Thirty a year: the dust cover over the rear part of a cart's body, under its lifting deck.

Datum is the cart's middle, x across and y to the rear. The cover lies on cross walls at y = 770 and 1,430 and sits down inside a frame of rails, 3 mm deep. The frame's inner faces are at x = ±877 and y = 1,602, with 45-degree corners that cut 247 mm off each side. Another cover of the same thickness meets yours at y = 620.

On that same line, lifting gear of up to 72 mm diameter passes through at x = ±580 and ±720. The cover must come off without dismantling it. M6 screws from fittings above go into the walls at x = ±608 and ±692 (y = 770), and at x = ±582 and ±718 (y = 1,430). The fittings at y = 770 are sockets for the props that hold the raised, empty deck during service; the props' feet stand on the sheet. Those at y = 1,430 are rest pads for the lowered deck, with rubbers 110 mm wide. Each presses up to 62 kN through the sheet into the 12 mm wall. A 5 mm sensor lead with a 14 mm grommet passes at x = 0, y = 1,563. Its sensor sits on the rear rail and reaches 14 mm over the cover. Nobody stands on it.

The cover should finish flush with the rails, so it is 3 mm sheet. Between the walls it carries only its own weight, which mild steel does easily over 660 mm. Over the rear wall each rest pad squeezes it with up to 62 kN. On 110 x 12 mm that is 47 MPa, a fifth of mild steel's yield strength of 235. The props also stand right over a wall, and carry far less.

It measures 1,752 x 980 mm, which leaves at least 1 mm to the rails and half of a 2 mm seam at the front. The rear corners follow the frame's 45 degrees.

The lifting gear stands on the seam, so each opening is split between the two covers. This one has four open notches of 42 mm radius, 6 mm clear of the gear. The props can't stay while it comes off, because their sockets clamp it. So first raise the empty deck its full 150 mm and lower it onto four steel blocks, 100 mm square and 140 mm high, on its other rest pads at x = ±650, y = ±470. These pads lie 275 mm inside the deck's edge, so each block has a 600 mm handle and is set from beside the cart. Made of 8 mm square tube with closed ends, a block weighs about 4 kg without its handle. Nobody reaches under the deck before it stands on them. Once the fittings above and the sensor are off, and the sensor's lead is drawn out of its hole, the cover lifts and slides away to the rear. Closed holes would mean pulling the gear first.

Eight 6.6 mm holes let the M6 screws of the fittings above clamp the sheet to the walls, so it needs none of its own. It is laser cut flat and painted. The seam isn't dust-tight or watertight.

The model, in CadQuery:

```python
"""Rear cover."""

import math
import cadquery as cq

LENGTH = 3300
WIDTH = 1850
BODY_CHAMFER = 270
SKIN = 3
SEAM = 2
WALL_X, WALL_Y = WIDTH / 2 - 5, LENGTH / 2 - 5
RAIL_W = 40
RAIL_DEPTH = SKIN + RAIL_W
INNER_X, INNER_Y = WALL_X - RAIL_DEPTH, WALL_Y - RAIL_DEPTH
LEAD_HOLE = 14
SCANNER_LEAD_IN = 82
BATTERY_Y, BAY_Y, REAR_Y = 470, 770, 1430
LIFT_X = 580
GUIDE_X = 720
LIFT_Y = (BATTERY_Y + BAY_Y) / 2
REST_X = (LIFT_X + GUIDE_X) / 2
REST_SCREWS = 68
PROP_SCREWS = 42
CLEARANCE = {3: 3.4, 4: 4.5, 5: 5.5, 6: 6.6, 8: 9, 10: 11, 12: 13.5, 16: 17.5, 20: 22}  # ISO 273
SIDES = (-1, 1)

REST_TAPS, PROP_TAPS = [[s * REST_X + k * half for s in SIDES for k in SIDES] for half in (REST_SCREWS, PROP_SCREWS)]
INNER_CLIP = BODY_CHAMFER - RAIL_W * (2 - math.sqrt(2))
COVER_X, COVER_Y, COVER_CLIP, COVER_NOTCH_R = INNER_X - 1, INNER_Y - 1, math.ceil(INNER_CLIP), 42


def make_rear_cover():
    y0 = LIFT_Y + SEAM / 2
    notches = [(s * x, LIFT_Y) for x in (LIFT_X, GUIDE_X) for s in SIDES]
    screws = [(x, BAY_Y) for x in PROP_TAPS] + [(x, REAR_Y) for x in REST_TAPS]
    return (
        cq.Workplane("XY", origin=(0, y0, 0))
        .box(2 * COVER_X, COVER_Y - y0, SKIN, centered=(True, False, False))
        .edges("|Z and >Y")
        .chamfer(COVER_CLIP)
        .faces(">Z")
        .workplane(origin=(0, 0, SKIN))
        .pushPoints(notches)
        .hole(2 * COVER_NOTCH_R)
        .pushPoints(screws)
        .hole(CLEARANCE[6])
        .pushPoints([(0, WALL_Y - SCANNER_LEAD_IN)])
        .hole(LEAD_HOLE)
    )


result = make_rear_cover()
```
